An idler gear in a closed, greased gear case needs an axle. The case is cast aluminium. Distances are in mm from its floor.

- The floor has a reamed 16 mm hole that goes right through the 23 mm wall to the open air. No grease may leak there.
- The gear lies between 2 and 18. It turns on a needle bearing, 20 mm inside and 26 outside, without an inner ring, so the needles run straight on the axle.
- A hardened washer, 20 x 35 x 1, lies outside the gear.
- The cover's inner face is at 19.8.
- Both neighbouring gears push the same way, together 2.5 kN at peak and 1 kN in normal running.
- The axle stays in the case for life. Yearly need: 4,000.

The needles decide the material. They run directly on the pin, so its surface must be hard and ground. 16MnCr5, turned, case-hardened and then ground, gives that over a tough core.

The pin has three steps. A shank of 16.04 mm is pressed 22 mm into the wall, which holds it and closes the hole. A collar 32 mm across and 2 thick sits on the floor, sets the pressing depth and keeps the gear off the aluminium. The 20 mm journal then runs on for 17.5 mm, through gear and washer, and ends 0.3 mm short of the cover. The cover thus also keeps the pin from working out.

The load acts about 10 mm above the floor. In the 16 mm shank that gives 2,500 x 10 / 402 = 62 MPa at peak, low enough for a load that reverses with every change of direction.

The part in build123d (millimetres):

```python
"""Idler pin, along z with its journal upward. The case's floor lies at z = 85."""

import math
from collections import namedtuple
from build123d import *

Facing = namedtuple("Facing", "name side floor")
Seat = namedtuple("Seat", "name side floor d height at fit island", defaults=((0, 0), False, 0))
BackFace = namedtuple("BackFace", "name side level d island")
Undercut = namedtuple("Undercut", "name side floor d height at")
LineBore = namedtuple("LineBore", "name side floor d height cored at", defaults=((0, 0),))
Holes = namedtuple("Holes", "name side level spots d depth kind sunk fine", defaults=("drill", 0, 0))
DowelSlot = namedtuple("DowelSlot", "name side level at width length depth")
EdgeBreak = namedtuple("EdgeBreak", "name side level")
Turned = namedtuple("Turned", "start outer inner keyseats spline", defaults=((), (), None))
Gear = namedtuple("Gear", "module teeth start end blank key")
Key = namedtuple("Key", "width height length in_shaft in_hub")


def polar(radius, angle, at=(0, 0)):
    return at[0] + radius * math.cos(math.radians(angle)), at[1] + radius * math.sin(math.radians(angle))


def ring(circle, count, first=0, at=(0, 0)):
    return [polar(circle / 2, first + 360 * k / count, at) for k in range(count)]


def oblong(a0, a1, b0, b1, radius=0):
    return [(a0, b0, radius), (a1, b0, radius), (a1, b1, radius), (a0, b1, radius)]


def sized(spots, d):
    return [(a, b, d) for a, b in spots]


STOCK = 3
LEAD_IN = 0.5
EDGE_BREAK = 0.4
PRESS = 0.02
PRESSURE_ANGLE = 20
SPLINE_PLAY = 0.04
PITCH = {4: 0.7, 5: 0.8, 6: 1, 8: 1.25, 10: 1.5, 12: 1.75, 16: 2, 20: 2.5, 24: 3}
COUNTERBORE = {5.5: 10, 6.6: 11, 9: 14, 11: 17, 13.5: 20, 17.5: 26, 24: 25}
KEY_5 = Key(5, 5, 14, 3, 2.3)


def shrunk(d):
    """The bore of a hub that goes on warm, over the same diameter as a bearing."""
    return d - (0.03 if d > 20 else 0.015)


def spline_d(spline, modules):
    """The diameter so many modules outside a spline's pitch circle."""
    return spline.module * (spline.teeth + 2 * modules)


def pitch_of(holes):
    return holes.fine or PITCH[holes.d]


NECK_DEPTH, NECK_SLOPE, NECK_RADIUS = 1.5, 0.6, 0.8  # the depth counts in modules under the pitch circle
SIDE_GEAR = Gear(2, 27, 87, 103, Turned(87, [(58, 103)], [(shrunk(15), 103)]), KEY_5)
SIDE_FLOOR = 85
IDLER_PIN = Turned(63, [(16 + 2 * PRESS, SIDE_FLOOR), (32, SIDE_GEAR.start), (20, 104.5)])  # the cover keeps it in
SIDES = {"+X": (1, 0, 0), "-X": (-1, 0, 0), "+Y": (0, 1, 0), "-Y": (0, -1, 0), "+Z": (0, 0, 1), "-Z": (0, 0, -1)}


def point(side, level, at=(0, 0)):
    xyz = list(at)
    xyz.insert("XYZ".index(side[-1]), level)
    return Vector(*xyz)


def facing(side, level=0, at=(0, 0)):
    return Plane(point(side, level, at), x_dir=(0, 1, 0) if side[-1] == "X" else (1, 0, 0), z_dir=SIDES[side])


def rounded(corners):
    """A closed path through corners: for each, where its arc begins, its middle and its end."""
    path = []
    for before, (a, b, radius), after in zip(corners[-1:] + corners[:-1], corners, corners[1:] + corners[:1]):
        here = Vector(a, b)
        if not radius:
            path.append((here, here, here))
            continue
        back, on = (Vector(*before[:2]) - here).normalized(), (Vector(*after[:2]) - here).normalized()
        half = math.acos(back.dot(on)) / 2
        leg = radius / math.tan(half)
        path.append((here + back * leg, here + (back + on).normalized() * (radius / math.sin(half) - radius), here + on * leg))
    return path


def belt(circles):
    """A closed path anticlockwise round circles; one with a negative radius presses it in from outside."""
    normals = [math.degrees(math.atan2(q[1] - p[1], q[0] - p[0]) - math.acos((p[2] - q[2]) / math.dist(p[:2], q[:2])))
               for p, q in zip(circles, circles[1:] + circles[:1])]
    path = []
    for (a, b, radius), first, last in zip(circles, normals[-1:] + normals[:-1], normals):
        wrap = (last - first) % 360 if radius > 0 else -((first - last) % 360)
        path.append(tuple(Vector(*polar(radius, first + wrap * part, (a, b))) for part in (0, 0.5, 1)))
    return path


def drawn(path, plane=Plane.XY):
    """The sketch of a closed path."""
    curves = []
    for (start, middle, end), following in zip(path, path[1:] + path[:1]):
        if (end - start).length > 1e-6:
            curves.append(Edge.make_three_point_arc(start, middle, end))
        if (following[0] - end).length > 1e-6:
            curves.append(Edge.make_line(end, following[0]))
    return plane.location * Face(Wire(curves))


def across(axis, level):
    """The plane square to an axis on which a spot has its plain coordinates."""
    return facing({"X": "+X", "Y": "-Y", "Z": "+Z"}[axis], level)


def slab(axis, start, end, path, draft=0, edge=0, both=False, mode=Mode.ADD):
    """A path extruded along an axis; edge rounds its far rim, or both rims."""
    way = point(axis, end - start).normalized()
    with BuildPart() as block:
        extrude(drawn(path, across(axis, start)), abs(end - start), dir=way, taper=draft)
        if edge:
            rims = block.edges().group_by(Axis((0, 0, 0), way))
            fillet(rims[-1] + rims[0] if both else rims[-1], edge)
    add(block.part, mode=mode)


def barrel(axis, corners, at=(0, 0), mode=Mode.ADD):
    """Corners (radius, level, fillet) revolved about a line along an axis."""
    way, out = point(axis, 1), Vector(1, 0, 0) if axis == "Z" else Vector(0, 0, -1)
    plane = Plane(point(axis, 0, at), x_dir=out, z_dir=out.cross(way))
    revolve(drawn(rounded(corners), plane), Axis(plane.origin, way), mode=mode)


def peg(axis, start, end, radius, at=(0, 0), edge=0, mode=Mode.ADD):
    barrel(axis, [(0, start, 0), (radius, start, 0), (radius, end, edge), (0, end, 0)], at, mode)


def contour(start, steps, inside=False):
    """(radius, z) along stepped diameters, with a lead-in on every outside corner."""
    out, points = -1 if inside else 1, []
    for k, (d, end) in enumerate(steps):
        rises = [LEAD_IN * 4 if n in (-1, len(steps)) else out * (d - steps[n][0]) for n in (k - 1, k + 1)]
        first, last = (LEAD_IN if d and rise > 3 * LEAD_IN else 0 for rise in rises)
        points += [(d / 2 - out * first, start), (d / 2, start + first), (d / 2, end - last), (d / 2 - out * last, end)]
        start = end
    return list(dict.fromkeys(points))


def diameter_at(shape, z):
    return next(d for d, end in shape.outer if z < end)


def turned(shape):
    bore = contour(shape.start, shape.inner or [(0, shape.outer[-1][1])], inside=True)
    barrel("Z", [(r, z, 0) for r, z in contour(shape.start, shape.outer) + bore[::-1]])
    for z, key in shape.keyseats:
        floor = diameter_at(shape, z) / 2 - key.in_shaft
        slab("X", floor, floor + key.height, key_path(key, z), mode=Mode.SUBTRACT)
    if spline := shape.spline:
        barrel("Z", neck_corners(spline), mode=Mode.SUBTRACT)
        cut_teeth(spline.module, spline.teeth, spline.start, spline.end, SPLINE_PLAY)


def neck_corners(spline):
    root, rise = spline_d(spline, -NECK_DEPTH) / 2, 4 * spline.module
    return [(root + rise, spline.start + rise / NECK_SLOPE, 0), (root, spline.start, NECK_RADIUS),
            (root, spline.neck, NECK_RADIUS), (root + rise, spline.neck - rise / NECK_SLOPE, 0)]


def cut_teeth(module, teeth, start, end, backlash):
    """A tooth lies on +x."""
    with BuildPart(mode=Mode.PRIVATE) as gap:
        slab("Z", start, end, tooth_gap(module, teeth, backlash))
    add([Rot(0, 0, (k + 0.5) * 360 / teeth) * gap.part for k in range(teeth)], mode=Mode.SUBTRACT)


def key_path(key, z=0):
    return belt([(0, z + way * (key.length - key.width) / 2, key.width / 2) for way in (1, -1)])


def slot_path(slot, wider=0):
    angle = math.degrees(math.atan2(slot.at[1], slot.at[0]))
    return belt(sized(ring(slot.length - slot.width, 2, angle, slot.at), slot.width / 2 + wider))


def keyway(bore, key, start, end):
    slab("Z", start, end, rounded(oblong(0, bore / 2 + key.in_hub, -key.width / 2, key.width / 2)), mode=Mode.SUBTRACT)


def drill_size(holes):
    """The drill's diameter, and how deep it goes at that diameter."""
    if holes.kind == "tap":
        return round(holes.d - pitch_of(holes) + 0.001, 1), holes.depth + 2 * pitch_of(holes)
    return {"ream": (holes.d - 0.3, holes.depth + 2), "spot": (holes.d, holes.depth), "drill": (holes.d, holes.depth + 0.5)}[holes.kind]


def hole_shape(holes):
    d, depth = drill_size(holes)
    steps = [(COUNTERBORE[holes.d], holes.sunk)] if holes.sunk else []
    steps += [(holes.d, holes.depth)] * (holes.kind in ("tap", "ream")) + [(d, depth)]
    corners, top = [(0, 0, 0)], 0
    for size, down in steps:
        corners += [(size / 2, -top, 0), (size / 2, -down, 0)]
        top = down
    with BuildPart() as hole:
        barrel("Z", corners + [(0, -depth - d / 2 * math.tan(math.radians(20)) * (holes.kind != "spot"), 0)])
    return hole.part


def cutter(cut):
    """The room that a facing, back face, undercut, bore, slot or seat takes."""
    axis, up = cut.side[1], 1 if cut.side[0] == "+" else -1
    with BuildPart() as room:
        if isinstance(cut, Facing):
            slab(axis, cut.floor, cut.floor + up * 20, rounded(oblong(-1500, 1500, -1500, 1500)))
        elif isinstance(cut, BackFace):
            barrel(axis, oblong(cut.island / 2, cut.d / 2 + 1, cut.level, cut.level - up * (STOCK + 1)))
        elif isinstance(cut, (Undercut, LineBore)):
            peg(axis, cut.floor, cut.floor + up * cut.height, cut.d / 2, cut.at)
        elif isinstance(cut, DowelSlot):
            slab(axis, cut.level, cut.level - up * cut.depth, slot_path(cut))
            slab(axis, cut.level, cut.level - up * LEAD_IN, slot_path(cut, LEAD_IN), draft=45)
        else:
            r, island, h = cut.d / 2, cut.island / 2, cut.height
            wall = [(r, h - LEAD_IN), (r + LEAD_IN, h)] if cut.fit and not island else [(r, h)]
            middle = [(island - LEAD_IN, h), (island, h - LEAD_IN)] if cut.fit and island else [(island, h)]
            barrel(axis, [(a, cut.floor + up * b, 0) for a, b in [(island, 0), (r, 0), *wall, *middle]], cut.at)
    return room.part


def open_edges(piece, cut):
    """The edges round a flat face at which the piece falls away."""
    up = Vector(SIDES[cut.side])
    level = [face for face in piece.faces().filter_by(facing(cut.side)) if abs((face.center() - point(cut.side, cut.level)).dot(up)) < 0.01]
    return [edge for face in level if face.normal_at().dot(up) > 0 for edge in face.outer_wire().edges()
            if not all(piece.is_inside(edge @ 0.5 - up * 0.05 + up.cross(edge % 0.5) * aside) for aside in (-0.3, 0.3))]


def machine(cuts):
    """Takes the faces and seats, and then the holes, out of the piece that is being built, and breaks its edges."""
    faces = [[cutter(cut)] for cut in cuts if isinstance(cut, Facing)]
    seats = [cutter(cut) for cut in cuts if isinstance(cut, (Seat, BackFace, Undercut, LineBore, DowelSlot))]
    shapes = [(cut, hole_shape(cut)) for cut in cuts if isinstance(cut, Holes)]
    holes = [facing(cut.side, cut.level, at).location * hole for cut, hole in shapes for at in cut.spots]
    for rooms in (*faces, seats, holes):
        if rooms:
            add(rooms, mode=Mode.SUBTRACT)
    if rims := [edge for cut in cuts if isinstance(cut, EdgeBreak) for edge in open_edges(solid(), cut)]:
        chamfer(list(dict.fromkeys(rims)), EDGE_BREAK)


def tooth_gap(module, teeth, backlash, parallel=False):
    """The path of one gap between involute teeth, about the x axis."""
    pitch, angle = module * teeth / 2, math.radians(PRESSURE_ANGLE)
    base, root, tip = pitch * math.cos(angle), pitch - 1.25 * module, pitch + 1.15 * module

    def flank(radius):
        roll = math.acos(base / radius)
        return Vector(*polar(radius, math.degrees((math.pi * module / 2 + backlash) / (2 * pitch) + math.tan(roll) - roll - math.tan(angle) + angle)))

    low = max(base, root)
    side = [flank(r) for r in (low, low + 0.4 * (tip - low), tip)]
    foot = Vector(root, side[0].Y) if parallel else side[0] * (root / low)
    half = [(foot,) * 3] * (base > root) + [tuple(side)]
    return half + [tuple(Vector(p.X, -p.Y) for p in arc[::-1]) for arc in half[::-1]]


shape = IDLER_PIN
cuts = ()
key = None

with BuildPart() as piece:
    turned(shape)
    machine(cuts)
    if key:
        keyway(shape.inner[0][0], key, shape.start, shape.inner[0][1])

result = piece.part
```
